- One of two upright rails that carry the inside of a distribution board, 145 kg in all, including copper bars and breakers.
- Datum: the centre line of the board's inside, which is 22.5 mm left of the box's, mid-height, at the rails' rear plane. This rail is on the left, at negative x.
- Rear: two M12 studs at x −218, y ±875, with nuts tightened from the front. Six crosspieces lie on the front of the same flange, with M6 screws at x −218, y 750.9, 632.1, 279.4, −69.9, −349.3 and −698.5.
- Front plane, z = 103.6: plates and brackets are screwed down with M6 at x −264, anywhere on a 17.46 mm grid from y −856 to 856.
- Coated live copper reaches x −220 just behind the front plane; keep 20 mm from it.
- Nothing may pass x −284, where cable space starts.
- The finished interior is lifted by hooks at the rails' ends.
- 4,000 a year.

Two parallel planes 103.6 mm apart, with screws in different lines, suggest a Z. The rear flange points inward to the studs and crosspieces. The front flange points outward, so it never hides the stud nuts from a spanner.

The web stands at x −246, which leaves 25 mm to the live copper; the front flange ends at −278, short of the cable space. Galvanised sheet of 2.66 mm gives an M6 thread between two and three turns, enough for screws that share the load. The weight is easy on it: half of 145 kg, about 100 mm out from the studs, pulls on the upper one with only 711 × 100 / 1750 = 41 N.

The front flange has a tapped hole at each of the 99 grid points, so one rail suits any order of breakers. A laser cuts such a row quickly before two folds. At 1800 mm long, the rail has room for a 25 mm lifting hole 40 mm from each end.

CAD program (CadQuery, mm):

```python
"""Left rail. A Z section: the bus lies on its back flange, the breakers on its front flange, which is tapped at every half module.

X is 0 at the middle of the web, which is x -246 from the brief's datum; Y and Z start at the datum.
"""

import cadquery as cq
from cadquery.selectors import NearestToPointSelector

INCH = 25.4
MODULE = 1.375 * INCH
CLEAR = {3: 3.4, 4: 4.5, 5: 5.5, 6: 6.6, 8: 9, 10: 11, 12: 13.5}  # clearance holes
SIDES = (-1, 1)
BOX_H = 2292
BOX_T = 2.66
STACK = 50
STACK_TOP = (BOX_H + STACK * MODULE) / 2
RAIL_T, RAIL_LENGTH, LIFTING_HOLE, LIFTING_IN = 2.66, 1800, 25, 40
RAIL_IN, RAIL_WEB, RAIL_OUT, RAIL_SCREW_X = 200, 246, 278, 264
STUD_D = 12
STUD_X = 218
STUD_SPAN = 1750
STANDOFF = 11
RAIL_BACK = BOX_T + STANDOFF
DECK_T = 9.53
LINER_T = 0.25
SUPPORTS = (6.9, 17, 27, 35, 45)  # in modules from the top of the stack
NEUTRAL_AT = 3.5
FACE_D = 267  # the breakers' faces stand just proud of their covers
LARGE_DEPTH = 140


def level(modules):
    """Height above the floor of a line in the stack."""
    return STACK_TOP - modules * MODULE


MIDDLE = BOX_H / 2
HALF_MODULES = [n * MODULE / 2 for n in range(1 - STACK, STACK)]

RAIL_FRONT = FACE_D - LARGE_DEPTH - LINER_T - DECK_T
side = -1

height = RAIL_FRONT - RAIL_BACK
web = side * RAIL_T / 2
back_edge, front_edge = side * (RAIL_IN - RAIL_WEB), side * (RAIL_OUT - RAIL_WEB)
stud_x, screw_x = side * (STUD_X - RAIL_WEB), side * (RAIL_SCREW_X - RAIL_WEB)

rail = (
    cq.Workplane("XZ")
    .polyline([
        (back_edge, 0), (web, 0), (web, height - RAIL_T), (front_edge, height - RAIL_T),
        (front_edge, height), (-web, height), (-web, RAIL_T), (back_edge, RAIL_T),
    ])
    .close()
    .extrude(RAIL_LENGTH / 2, both=True)
)

# Bends: inside, then outside
rail = rail.edges(
    NearestToPointSelector((-web, 0, RAIL_T)) + NearestToPointSelector((web, 0, height - RAIL_T))
).fillet(RAIL_T)
rail = rail.edges(
    NearestToPointSelector((web, 0, 0)) + NearestToPointSelector((-web, 0, height))
).fillet(2 * RAIL_T)

stud_holes = (
    cq.Workplane("XY")
    .pushPoints([(stud_x, s * STUD_SPAN / 2) for s in SIDES])
    .circle(CLEAR[STUD_D] / 2)
    .extrude(RAIL_T)
)
support_holes = (
    cq.Workplane("XY")
    .pushPoints([(stud_x, level(n) - MIDDLE) for n in (NEUTRAL_AT, *SUPPORTS)])
    .circle(6 / 2)
    .extrude(RAIL_T)
)
screw_holes = (
    cq.Workplane("XY", origin=(0, 0, height - RAIL_T))
    .pushPoints([(screw_x, y) for y in HALF_MODULES])
    .circle(6 / 2)
    .extrude(RAIL_T)
)
lifting_holes = (
    cq.Workplane("YZ", origin=(-RAIL_T / 2, 0, height / 2))
    .pushPoints([(s * (RAIL_LENGTH / 2 - LIFTING_IN), 0) for s in SIDES])
    .circle(LIFTING_HOLE / 2)
    .extrude(RAIL_T)
)

result = rail.cut(stud_holes).cut(support_holes).cut(screw_holes).cut(lifting_holes)
```
